Two of these in each hydraulic gear motor, 8,000 a year, hold the gears' bushes and seal the gears' sides. Datum: gear face z = 0, gear axes at (0, 0) and (32, 0), inlet toward +y.

The block slides in two overlapping 38 mm bores with an R0.5 floor corner; 20.6 mm is free between gear and floor. It carries two bushes, 20 mm outside and 20 long, each loaded with 11.4 kN at 250 bar. Galleries of 13 mm at (16, ±14) must stay open past it.

Inlet oil presses on its back outside a rubber seal and strip, made for a groove 3.6 mm wide and needing 2.47 mm from their floor to the pocket's. Their centre line runs 13.1 mm round the first axis from 0° to 255°, then out to the wall, mirrored about x = 16; a 2.9 mm arc joins the halves.

The mesh traps oil, bushes leak toward the back, and a heavy fan must start against the clamping.

The block must slide, carry bushes and wear in against steel. I cast it in A356 in a gravity die, have it treated to T6, mill it all over and lap the gear face.

At 20.5 mm thick it keeps 0.1 mm of float. Its 37.94 mm rounds clear the bores by 0.03 mm, and a 0.6 mm chamfer clears the floor corner. Two 6 mm radius waists leave the galleries open.

On the gear face, two pockets 1.5 mm deep free the trapped oil. They start 3.9 mm either side of the line of centres, so inlet and outlet stay apart. Channels 1 mm wide and deep lead inlet oil round each bush to 230°, to offset the clamping at start.

The back has a groove 3.6 wide and 2.4 deep for seal and strip. Two drains, 13 mm wide and 1.5 deep, take the bushes' leakage to the outlet gallery.

CAD program (build123d, mm):

```python
"""Bearing block. The gear face lies at z = 0."""

from math import cos, radians, sin, tan
from build123d import *

CENTRES = 32
BORE_D = 38
MESH_X = CENTRES / 2
AXES = [(0, 0), (CENTRES, 0)]
BUSH_OD = 20
POCKET_ROOT_R = 0.5
LEAD, LEAD_ANGLE = 0.5, 30  # a lead-in's default width, and its angle to the bore's axis; the bush bores take BUSH_LEAD as width
BLOCK_D = BORE_D - 0.06
BLOCK_T = 20.5
WAIST_R = 6
WAIST_Y = 15.5
BLOCK_CHAMFER, BUSH_LEAD = POCKET_ROOT_R + 0.1, 0.3
TRAP_W, TRAP_Y, TRAP_R, TRAP_DEPTH = 9, 3.9, 2.2, 1.5
CHANNEL_R, CHANNEL_W, CHANNEL_DEPTH, CHANNEL_FROM, CHANNEL_TO = 13.5, 1, 1, 22, 230
GROOVE_R, GROOVE_W, GROOVE_DEPTH, GROOVE_END, GROOVE_BEND = 13.1, 3.6, 2.4, 255, 2.3
DRAIN_L, DRAIN_W, DRAIN_DEPTH, DRAIN_ANGLE = 21, 13, 1.5, 55


def polar(r, angle, x=0, y=0):
    return (x + r * cos(radians(angle)), y + r * sin(radians(angle)))


def turned(outline):
    """A solid of revolution about Z from (diameter, z) corners."""
    with BuildPart() as part:
        with BuildSketch(Plane.XZ):
            Polygon(*[(d / 2, z) for d, z in outline], align=None)
        revolve(axis=Axis.Z)
    return part.part


def lead_in(d, lead=LEAD):
    depth = lead / tan(radians(LEAD_ANGLE))
    return turned([(0, 0), (d + 2 * lead, 0), (d, -depth), (0, -depth)])


def block_section(stock=0):
    """A figure of eight, its waist cut back to leave the galleries open."""
    with BuildSketch() as section:
        with Locations(*AXES):
            Circle(BLOCK_D / 2 + stock)
        with Locations((MESH_X, WAIST_Y), (MESH_X, -WAIST_Y)):
            Circle(WAIST_R - stock, mode=Mode.SUBTRACT)
    return section.sketch


def drained_zone():
    """What the compensating seal, a 3, shuts off from the inlet.

    The rest of a block's back is 5 to 7% more than the pressed part of its face, and has nearly the same centre.
    """
    with BuildLine() as line:
        Line(polar(BLOCK_D / 2 + GROOVE_W, GROOVE_END), polar(GROOVE_R, GROOVE_END))
        CenterArc((0, 0), GROOVE_R, 0, GROOVE_END)
        mirror(about=Plane.YZ.offset(MESH_X))
        CenterArc((MESH_X, 0), MESH_X - GROOVE_R, 180, 180)
    with BuildSketch() as zone:
        make_face([*line.edges(), Edge.make_line(*line.vertices().group_by(Axis.Y)[0])])
        fillet(zone.vertices().group_by(Axis.Y)[1], GROOVE_BEND)
    return zone.sketch


def seal_band(width):
    with BuildSketch() as band:
        make_face(Wire(drained_zone().edges().sort_by(Axis.Y)[1:]).offset_2d(width / 2).edges())
    return band.sketch


with BuildPart() as block:
    extrude(block_section(), BLOCK_T)
    chamfer(block.edges().group_by(Axis.Z)[-1], BLOCK_CHAMFER)
    with Locations(*[(x, y, BLOCK_T) for x, y in AXES]):
        Hole(BUSH_OD / 2)
        add(lead_in(BUSH_OD, BUSH_LEAD), mode=Mode.SUBTRACT)
    # gear face: pockets for trapped oil, and starting channels from the inlet side
    with BuildSketch():
        with Locations((MESH_X, TRAP_Y + BLOCK_D / 4), (MESH_X, -TRAP_Y - BLOCK_D / 4)):
            RectangleRounded(TRAP_W, BLOCK_D / 2, TRAP_R)
    extrude(amount=TRAP_DEPTH, mode=Mode.SUBTRACT)
    with BuildSketch():
        SlotArc(Edge.make_circle(CHANNEL_R, start_angle=CHANNEL_FROM, end_angle=CHANNEL_TO), CHANNEL_W)
        mirror(about=Plane.YZ.offset(MESH_X))
    extrude(amount=CHANNEL_DEPTH, mode=Mode.SUBTRACT)
    # back: the seal's groove, and drains to the outlet side, wide because the oil must pass over the bushes' ends
    with BuildSketch(Plane.XY.offset(BLOCK_T)):
        add(seal_band(GROOVE_W))
    extrude(amount=-GROOVE_DEPTH, mode=Mode.SUBTRACT)
    with BuildSketch(Plane.XY.offset(BLOCK_T)):
        Rectangle(DRAIN_L, DRAIN_W, rotation=-DRAIN_ANGLE, align=(Align.MIN, Align.CENTER))
        mirror(about=Plane.YZ.offset(MESH_X))
    extrude(amount=-DRAIN_DEPTH, mode=Mode.SUBTRACT)

result = block.part
```
